The lamp module of a disinfection robot stands on four feet, bolted down through a plastic cover plate into the metal frame. Plastic creeps under a bolt, and a loose foot would let a tall tower sway. Something must carry the clamping force past the plastic.

Per foot, from the midpoint between its bolts:
- two M6 bolts at x = ±12, each tightened to about 6 kN;
- plastic plate 9.53 mm thick, which may be cut out as needed;
- foot above: underside from x = −36 to 24, 30 mm wide, with an 8.2 mm slot down its middle, and a 2 mm plastic cap flush with it on each end;
- frame beam below: 30 mm wide along x, with an 8.2 mm slot down its middle;
- up to 150 N more from a push on the tower.

The place is indoors, under the foot and out of sight. Four feet per robot make 80 a year.

The bolts should squeeze metal only, so the answer is a solid block in a window of the plastic plate, with the plate's nominal thickness: 9.53 mm. I cut it by laser from 6061 plate of that gauge, so neither face needs machining.

Equal gauges alone would not keep the plastic out of the clamp. Both gauges stray by some tenths of a millimetre, and the foot overlaps the window all round, so a thicker plastic plate would take the bolts' force first and creep. So I ask the plastic plate's designer for a recess in its top under each foot and its end caps, 1 mm deep and 66 × 32 mm, from x = −39 to 27; the block then always stands proud.

One block takes both bolts. Its outline is a 46 × 26 mm slot shape, inside the foot's 30 mm width and 1 mm short of its outer end. The round ends suit a window routed in plastic, with no sharp corners to crack from. Two 6.6 mm holes lie 24 mm apart.

Over the beam's slot the block has no support. That leaves about 670 mm² of contact, and 12 kN presses on it with 18 MPa, far below yield for both pieces. The 150 N from the tower is lost in the clamping force. Hidden and dry, it is only tumbled and left bare.

The part in FreeCAD (millimetres):

```python
"""Foot spacer. Lies in a window of the plastic top plate, so that a foot's bolts clamp metal only."""

import FreeCAD as App
import Part
from FreeCAD import Vector

CLEAR = {3: 3.4, 4: 4.5, 5: 5.5, 6: 6.6, 8: 9, 10: 11}
TOP_T = 9.53
FOOT_SPACER = (46, 26)
FOOT_BOLT_X = (174, 198)
FOOT_SPACER_HOLES = [(x - sum(FOOT_BOLT_X) / 2, 0) for x in FOOT_BOLT_X]


def drill(shape, points, d):
    """A pattern of plain holes, right through the spacer."""
    holes = [Part.makeCylinder(d / 2, TOP_T + 2, Vector(x, y, -1)) for x, y in points]
    return shape.cut(holes)


length, width = FOOT_SPACER
r = width / 2
c = length / 2 - r

slot = Part.Wire([
    Part.LineSegment(Vector(-c, -r, 0), Vector(c, -r, 0)).toShape(),
    Part.Arc(Vector(c, -r, 0), Vector(c + r, 0, 0), Vector(c, r, 0)).toShape(),
    Part.LineSegment(Vector(c, r, 0), Vector(-c, r, 0)).toShape(),
    Part.Arc(Vector(-c, r, 0), Vector(-c - r, 0, 0), Vector(-c, -r, 0)).toShape(),
])
spacer = Part.Face(slot).extrude(Vector(0, 0, TOP_T))
spacer = drill(spacer, FOOT_SPACER_HOLES, CLEAR[6])

result = spacer
Part.show(result)
```
